Design the sliding hook that pulls one ISO-K vacuum flange toward a matching jaw with up to 8 kN, drawn by an M10 nut; production is 30,000 a year, for indoor air. Taking the hook's groove floor and the pull axis as datum, the flange rim (95 to 290 mm outside) lies 8 mm below the axis, with a groove 2 deep and 5 wide starting 2.5 inside it. When clamped, the jaw's downward-open channel (6.65 roof radius, crown 6.6 above the axis, flanks flaring 6°) runs from 10.1 mm behind the datum to 23.9 in front, followed by an 11.4 pocket to 29.5, a 10.2 hole from 30.1 to 34.9, then a 2 mm washer and the 8 mm nut; the jaw must also open 5.1 mm further with the nut still on, and the hook may not turn.

Pulling 13.4 mm off the axis, 8 kN makes 107 N m. The channel's far end and the hole's outer edge, 45 mm apart, take it as 2.4 kN each. The shoulder then sees 2.4 × 19.9 = 48 N m, so the shank is 10.7 mm thick with a 0.8 mm root radius, about 480 MPa nominal.

That calls for 42CrMo4 at 38 HRC. Investment casting forms hook, notch and neck in one piece; the thread is turned, and the bolt zinc plated.

The neck copies the channel with a 6.5 mm back radius and 6° flanks, so it cannot turn. Below it, a keel level with the notch's roof rides on the rim and sets the lip's depth. The lip is 3.2 mm thick, and the 2.7 mm deep notch clears the 2 mm rim.

At 60 mm overall, the bolt shows 3.1 mm beyond the nut when clamped and keeps 6 mm in it, tip chamfer included, when open.

The model, in build123d:

```python
"""Hook bolt. The pull axis is x, with 0 at the neck's shoulder and the nut toward -x; the flange's groove floor meets the lip at x = 15."""

from math import cos, radians, sin, tan
from build123d import *

claw_reach = 15  # axis to the claw's tip, the same on both claws
lip_thickness, lip_radius = 3.2, 0.4  # thickness at the lip's middle
notch_width, notch_depth, notch_root = 3.8, 2.7, 1
hook_arch = 145
bevel_run, bevel_rise = 6, 6.5
corner_radius, edge_radius, fine_radius = 1, 0.8, 0.3
notch_roof = -claw_reach + lip_thickness + notch_width
bolt_length = 60
neck_length, neck_radius, neck_depth, neck_flare = 27, 6.5, 6.5, 6
hook_length = 12
keel_width, keel_taper = 12, 55  # rides on the rim of the hook's flange and leads the hook's lip into its groove
shank_diameter, shank_length, shank_root = 10.7, 6, 0.8
thread_diameter = 10
tip_chamfer = 1
hook_lip = neck_length - hook_length
bolt_tip = neck_length - bolt_length
hook_step = hook_lip - corner_radius
hook_outline = [(-2, 2 * neck_radius, 0), (-2, -neck_depth, corner_radius),
                (hook_step, -neck_depth, corner_radius), (hook_step, -claw_reach, corner_radius),
                (neck_length - bevel_run, -claw_reach, corner_radius),
                (neck_length, -claw_reach + bevel_rise, corner_radius), (neck_length, 2 * neck_radius, 0)]


def round_backed(radius, centre, flare, start, end, end_radius=0):
    """A bar along x with a round back and flanks that flare toward the claws; end_radius rounds it at start."""
    lean, foot = radians(flare), -claw_reach - 5
    y, z = radius * cos(lean), centre + radius * sin(lean)
    half = y + (z - foot) * tan(lean)
    with BuildPart() as bar:
        with BuildSketch(Plane.YZ.offset(start)):
            with BuildLine():
                ThreePointArc((y, z), (0, centre + radius), (-y, z))
                Polyline((-y, z), (-half, foot), (half, foot), (y, z))
            make_face()
        extrude(amount=end - start)
        if end_radius:
            fillet(bar.faces().sort_by(Axis.X)[0].edges().sort_by(Axis.Z)[1:], end_radius)
    return bar.part


def side_outline(corners):
    """A face in the middle plane through corners (x, z, radius)."""
    with BuildSketch(Plane.XZ) as outline:
        with BuildLine():
            Polyline(*[corner[:2] for corner in corners], close=True)
        make_face()
        for x, z, radius in corners:
            if radius:
                fillet(outline.vertices().sort_by_distance((x, z))[0], radius)
    return outline.sketch


def notch(lip, side, radius):
    """The room for the flanges before the lip at x = lip, arched to radius. side: 1 if the lip faces +x, else -1."""
    floor, far = lip - side * notch_depth, lip + side * neck_length
    back, foot = notch_roof - notch_width, -2 * claw_reach
    arch = Axis((0, 0, notch_roof - radius), (1, 0, 0))
    with BuildPart() as cut:
        add(side_outline([(far, notch_roof, 0), (floor, notch_roof, notch_root), (floor, back, lip_radius),
                          (lip, back, lip_radius), (lip, foot, 0), (far, foot, 0)]).rotate(arch, -15))
        revolve(axis=arch, revolution_arc=30)
    return cut.part


thread, shank, room = thread_diameter / 2, shank_diameter / 2, notch(hook_lip, -1, hook_arch)
with BuildPart() as bolt:
    extrude(side_outline(hook_outline), 2 * neck_radius, both=True)
    add(round_backed(neck_radius, 0, neck_flare, -5, neck_length + 5), mode=Mode.INTERSECT)
    fillet(bolt.edges(Select.NEW), edge_radius)
    split(bisect_by=Plane.YZ)
    fillet(bolt.faces().sort_by(Axis.X)[0].edges(), fine_radius)
    add(room, mode=Mode.SUBTRACT)
    fillet(bolt.edges(Select.NEW), fine_radius)
    # The keel carries the notch's roof on along the neck
    with BuildSketch(Plane.XY.offset(-neck_depth)):
        with Locations((corner_radius, 0)):
            Rectangle(hook_lip + notch_depth, keel_width, align=(Align.MIN, Align.CENTER))
    extrude(amount=notch_roof + neck_depth - fine_radius, taper=keel_taper)
    add(room, mode=Mode.SUBTRACT)
    with BuildSketch():
        with BuildLine():
            Polyline((0, shank + shank_root), (0, 0), (bolt_tip, 0), (bolt_tip, thread - tip_chamfer),
                     (bolt_tip + tip_chamfer, thread), (-shank_length, thread),
                     (-shank_length + shank - thread, shank), (-shank_root, shank))
            RadiusArc((-shank_root, shank), (0, shank + shank_root), -shank_root)
        make_face()
    revolve(axis=Axis.X)

result = bolt.part
```
